- Closes the far end of a ram: it clamps the tank tube and ends the piston's travel.
- Datum: the cylinder's end face, on which the nut must seat when tight.
- Cylinder: M34 × 1.5 outside. The thread starts 5 mm back from the end, behind a plain 32 mm spigot. Bore 28 mm.
- Tank: 47.6 mm tube on a gasket 48 mm across and 2 mm thick. The gasket's seat lies 17 mm back from the datum and must centre the tube.
- The piston's 19 mm tail strikes the nut with up to 7.6 kN.
- Tightened to 100 Nm.
- Room: 60 mm across, 40 mm beyond the datum.
- Bar stock in inch sizes; damp surroundings; 3,000 a year.

The nut has to seat on the cylinder's end, so that metal, not the tightening torque, sets the gasket's squeeze. Its threaded hole is therefore 20 mm deep with a flat floor. The tap stops 2.3 mm short of that floor, and the cylinder's plain spigot passes the untapped part. That leaves 12 mm of thread engaged. Tightening to 100 Nm pulls on it with about 100 / (0.2 × 0.034) = 14,700 N, and the piston adds at most 7.6 kN; 22.3 kN over π × 34 × 12 mm is only 17 MPa.

A recess 48 mm across and 3 mm deep round the mouth takes the gasket and centres the tube. A 54 mm bar leaves 3 mm of rim round it.

The floor is 5 mm thick. The spanner hexagon, 32 mm across flats and 10 mm high, stands right behind the place where the piston strikes and stiffens it.

Free-cutting steel 11SMnPb30 is turned from bar, and the hexagon is milled. The outside is powder coated; thread and seats are masked.

The part in CadQuery (millimetres):

```python
"""Tank nut. Its mouth is at z = 0; the cylinder's end face, the datum, seats at z = 20, and the hexagon is on top."""

from math import cos, radians
import cadquery as cq

RECESS_D = 48
RECESS_H = 3
CYLINDER_THREAD = 34
NUT_D, NUT_DEPTH, NUT_FLOOR, NUT_HEX, NUT_HEX_H = 53.975, 20, 5, 32, 10

nut = (
    cq.Workplane("XY")
    .circle(NUT_D / 2)
    .extrude(NUT_DEPTH + NUT_FLOOR)
    .faces(">Z")
    .edges()
    .chamfer(2)
)
hexagon = (
    cq.Workplane("XY", origin=(0, 0, NUT_DEPTH + NUT_FLOOR))
    .polygon(6, NUT_HEX / cos(radians(30)))
    .extrude(NUT_HEX_H)
)
nut = nut.union(hexagon)
nut = nut.faces("<Z").workplane().hole(RECESS_D, RECESS_H)
nut = nut.faces("<Z").workplane().hole(CYLINDER_THREAD, NUT_DEPTH - 2.3)
nut = nut.faces("<Z").workplane().hole(32.5, NUT_DEPTH)

result = nut
```
